Please design the hub that joins a gearmotor to a two-disc track sprocket. 6,000 a year, two per robot.

Distances are along the axis from the motor's mounting face:

- Shaft: 4 mm, ends at 14.5, with a flat (3.5 mm across) from 4 on. A retaining ring reaches out to 3.1.
- Two motor screw heads, 5.6 mm across, 8.5 mm off the axis, reach out to 4.4.
- Inner disc: from 21.5 to 23.5, with a 10 mm hole that has a flat 4 mm from the axis.
- Outer disc: from 40.5 to 42.5, held by an M4 x 8 screw from outside. Opposite the inner disc's flat, it has a recess of 3.4 mm radius, starting 1.4 mm from the axis. Use it to keep both discs in line.
- Three 17 mm spacers, screwed between the discs, join them and hold the inner one in its place.

Peak torque is 0.41 N m either way, with 20 N of side pull at 32. The sprocket must come off the shaft with a hex key. Dusty indoor use.

The hub is round apart from its flats, so it is turned from 6061-T6 bar, with flat, lug and cross holes milled afterwards.

It starts at 3.5 mm, 0.4 mm clear of the retaining ring, and its body is 37 mm long, so the outer disc lands at 40.5. The 9.9 mm diameter slides into the inner disc and clears the motor screw heads, which come to 5.7 mm from the axis.

The bore is reamed to 4 mm over 12 mm and takes 11 mm of shaft. Two M3 set screws, 4 and 9 mm from the inner end, bear on the shaft's flat and release with a hex key.

A flat 3.95 mm from the axis drives the inner disc. Its edge is 3 mm off centre, so 410 N mm puts about 137 N on it. The flat runs 22 mm from the outer end, so the disc slides on from there.

On the end face a 1.5 mm lug, left from a 6.6 mm spigot, enters the outer disc's recess. The M4 thread runs 7.5 mm below that face, for 6 mm of screw.

The part in FreeCAD (millimetres):

```python
"""Coupling. Its inner end lies on z = 0, 3.5 mm out from the motor's mounting face, and +z points to the outer disc."""

import FreeCAD as App
import Part
from FreeCAD import Vector

SHEET = 2
THREAD_PITCH = {2: 0.4, 3: 0.5, 4: 0.7}
TRACK_Y = 110
SPACER_L = 17
WHEEL_W = SPACER_L + 2 * SHEET
WHEEL_OUT = TRACK_Y + WHEEL_W / 2
AXLE_M4_DEPTH = 7.5
AXLE_CHAMFER = 0.3
COUPLING_D, COUPLING_FLAT, COUPLING_GAP, KEY_L, SET_SCREWS_AT = 10, 4, 1.5, 22, (4, 9)
SHAFT_D = 4
SHAFT_L = 14.5
KEY_PLAY = 0.05
COUPLING_CHAMFER = 0.5
LUG_D = 6.6
LUG_L = 1.5
LUG_FLAT = 1.5
SIDE_Y = 80
COUPLING_IN = SIDE_Y + COUPLING_GAP
COUPLING_L = WHEEL_OUT - SHEET - COUPLING_IN
COUPLING_BORE_L, BORE_DRILL, BORE_RUN_OUT = SHAFT_L - SHEET - COUPLING_GAP + 1, 3.8, 1


def drilled_depth(d, thread):
    """The tap drill's full diameter runs two pitches past the thread."""
    return thread + 2 * THREAD_PITCH[d]


def turned(points):
    """A solid of revolution about the z axis, from (radius, z) points."""
    profile = [Vector(r, 0, z) for r, z in points]
    face = Part.Face(Part.makePolygon(profile + profile[:1]))
    return face.revolve(Vector(0, 0, 0), Vector(0, 0, 1), 360)


def tapped_hole(d, thread, drilled=None):
    """A tapped hole from z = 0 downward, with its countersink and the tap drill's point."""
    r, core, drilled = d / 2, (d - THREAD_PITCH[d]) / 2, drilled or drilled_depth(d, thread)
    return turned([(0, 0), (0, -drilled - 0.6 * core), (core, -drilled), (core, -thread), (r, -thread), (r, -0.2), (r + 0.2, 0)])


m4 = tapped_hole(4, AXLE_M4_DEPTH + LUG_L)
body_r = COUPLING_D / 2 - KEY_PLAY
top = COUPLING_L + LUG_L
p = turned([
    (body_r - COUPLING_CHAMFER, 0),
    (body_r, COUPLING_CHAMFER),
    (body_r, COUPLING_L - COUPLING_CHAMFER),
    (body_r - COUPLING_CHAMFER, COUPLING_L),
    (LUG_D / 2, COUPLING_L),  # lug: a spigot, milled away but for the side opposite the flat
    (LUG_D / 2, top - AXLE_CHAMFER),
    (LUG_D / 2 - AXLE_CHAMFER, top),
    (0, top),
    (0, COUPLING_BORE_L + BORE_RUN_OUT + 0.3 * BORE_DRILL),
    (BORE_DRILL / 2, COUPLING_BORE_L + BORE_RUN_OUT),  # the drill runs on past the reamer
    (BORE_DRILL / 2, COUPLING_BORE_L),
    (SHAFT_D / 2, COUPLING_BORE_L),  # H7 on the gearmotor's 4 mm shaft
    (SHAFT_D / 2, COUPLING_CHAMFER),
    (SHAFT_D / 2 + COUPLING_CHAMFER, 0),
])
p = p.cut(Part.makeBox(LUG_D, COUPLING_D, LUG_L, Vector(-LUG_FLAT, -COUPLING_D / 2, COUPLING_L)))
p = p.cut(m4.translated(Vector(0, 0, top)))
p = p.cut(Part.makeBox(COUPLING_D, COUPLING_D, KEY_L, Vector(COUPLING_FLAT - KEY_PLAY, -COUPLING_D / 2, COUPLING_L - KEY_L)))
for z in SET_SCREWS_AT:
    p = p.cut(Part.makeCylinder(3 / 2, COUPLING_D, Vector(0, 0, z), Vector(1, 0, 0)))  # tapped M3

result = p.removeSplitter()
Part.show(result)
```
